- Ties the two side walls of a carrier rack together across its closed side, and carries a crossbar with upright rods. Five sit at different heights in each of four racks, so 600 are needed a year.
- Datum: the rack's vertical swing axis, with x toward the closed side.
- Side walls: inner faces at y = ±122 mm, ending at x = 88. Their last 26 mm are solid; further in they have windows.
- The crossbar's flat back lies at x = 107 and reaches to y = ±69. It has 5.5 mm screw holes at y = ±42.
- Rails of 8 mm pass at x = 90, y = ±103 and must stay clear.
- A half-swung rack may be turned past spray nozzles, 158 mm from the swing axis; stay clear.
- At 300 rpm crossbar and rods, 0.5 kg at a radius of 0.41 m, pull outward with 0.5 x 31.4² x 0.41 = 200 N.
- Washed at 60 °C with surfactant. Must not rust.

The strap can't go round the rack's corners squarely: even with a folded radius it would reach almost 159 mm from the swing axis, and the nozzles begin at 158. So it takes each corner in two folds, of 60 and 30 degrees. It then reaches 150 mm and still passes the rails with 1.6 mm to spare.

Its ends lap the side walls' inner faces from x = 65, within the solid border, where they are welded. The middle is straight and gives the crossbar a flat seat.

The strip is 30 x 4 mm. If its ends could turn freely, 100 N at each screw and its own mass would bend it by about 11 N m. At a screw hole, 25 x 4 mm net, that is some 160 MPa, below 316L's 200 MPa yield; the welds lower it further. The thickness also gives the two M5 threads five turns, so no nuts stand inside near the carriers.

It is laser-cut, tapped and folded on a press brake with standard tools.

The part in OpenSCAD (millimetres):

```openscad
// Ladder strap.

$fn = 96;

LADDER_HALF = 122;
LADDER_X = [-80, 88];
STRAP_X = 107;
STRAP_T = 4;
STRAP_H = 30;
CROSSBAR_SCREW_Y = 42;
STRAP_END = LADDER_X[1] - 23;
BEND_R = STRAP_T + 1; // inside radius
eps = 0.01;

// Middle line of the sheet; the legs run on to x = 0 and are cut off at STRAP_END.
STRAP_EDGE = [
    [0, LADDER_HALF - STRAP_T / 2],
    [LADDER_X[1] + 1, LADDER_HALF - STRAP_T / 2],
    [STRAP_X - STRAP_T / 2, 92]
];
STRAP_PATH = concat(STRAP_EDGE, [for (i = [2:-1:0]) [STRAP_EDGE[i][0], -STRAP_EDGE[i][1]]]);

// Area whose corners are the centres of the bends.
module bend_centres() {
    offset(delta = -BEND_R - STRAP_T / 2)
        polygon(STRAP_PATH);
}

module strap_section() {
    intersection() {
        difference() {
            offset(r = BEND_R + STRAP_T) bend_centres();
            offset(r = BEND_R) bend_centres();
        }
        translate([STRAP_END, -LADDER_HALF - 1])
            square([STRAP_X - STRAP_END + 1, 2 * LADDER_HALF + 2]);
    }
}

difference() {
    translate([0, 0, -STRAP_H / 2])
        linear_extrude(height = STRAP_H)
            strap_section();

    for (y = [-CROSSBAR_SCREW_Y, CROSSBAR_SCREW_Y])
        translate([STRAP_X - STRAP_T - eps, y, 0])
            rotate([0, 90, 0])
                cylinder(d = 5, h = STRAP_T + 2 * eps);
}
```
